- Hides and protects a wire loom that lies on top of a saw's upper beam.
- Datum: the front pivot of the arm; positions are back and up.
- Beam: 30 wide, top at 36.5. M4 holes are tapped in both sides at 223 and 421 back, 26 up.
- Loom: 7 mm across, lying at 43 up.
- Front end: enters the switch box, whose rear wall is at 159 back.
- Rear end: meets a housing whose front edge slopes back about 18 degrees, from 469 back at 11 up. When the arm lifts 11 degrees, the cover dips into an opening there.
- Light knocks only, and sawdust. The loom carries mains, so any plastic must be flame-retardant.
- Annual quantity 2,000, with little money for tools.

The section is the same from end to end, so an extrusion does it, with a die that costs far less than a mould more than 300 mm long. The material is flame-retardant ABS with a 1.5 mm wall.

The sides are 30 mm apart inside and sit close on the beam. They reach down to 11 mm, well below the screws. Above the beam the section narrows to a ridge at 55.5 mm, which leaves about 17 mm of height for the loom.

Each length is sawn square in front, at 153 mm, so that 6 mm of it is inside the switch box. The rear is cut at 19 degrees to follow the housing's edge. Four 4.5 mm holes, drilled in a jig, take the screws.

CAD program (OpenSCAD, mm):

```openscad
// Beam cover.

$fn = 96;

COVER_SCREWS = [[223, 26], [421, 26]];
COVER_START = 153;
COVER_END = 469;
COVER_MITRE = 19;
COVER_WALL = 1.5;
COVER_SECTION = [[16.5, 11], [16.5, 39], [6.5, 55.5]];

low = COVER_SECTION[0].y;
slope = tan(COVER_MITRE);

// The corners of a shape that is alike left and right.
function mirrored(half) =
    concat(half, [for (i = [len(half) - 1 : -1 : 0]) [-half[i].x, half[i].y]]);

// The cover's section, as (across, up)
module cover_section() {
    side = COVER_SECTION[0].x;
    eave = COVER_SECTION[1].y;
    ridge = COVER_SECTION[2].x;
    top = COVER_SECTION[2].y;

    polygon(mirrored([
        [ridge - 0.85, top - COVER_WALL],
        [side - COVER_WALL, eave - 0.4],
        [side - COVER_WALL, low],
        [side, low],
        [side, eave],
        [ridge, top],
    ]));
}

// Everything beyond the mitred end
module mitre() {
    linear_extrude(100, center = true)
        polygon([
            [COVER_END - slope * low, 0],
            [COVER_END + slope * (100 - low), 100],
            [2 * COVER_END, 100],
            [2 * COVER_END, 0],
        ]);
}

module screws() {
    for (p = COVER_SCREWS)
        translate(p)
            cylinder(d = 4.5, h = 100, center = true);
}

module cover() {
    difference() {
        translate([COVER_START, 0, 0])
            rotate([0, 90, 0])
                linear_extrude(COVER_END)
                    cover_section();
        mitre();
        screws();
    }
}

cover();
```
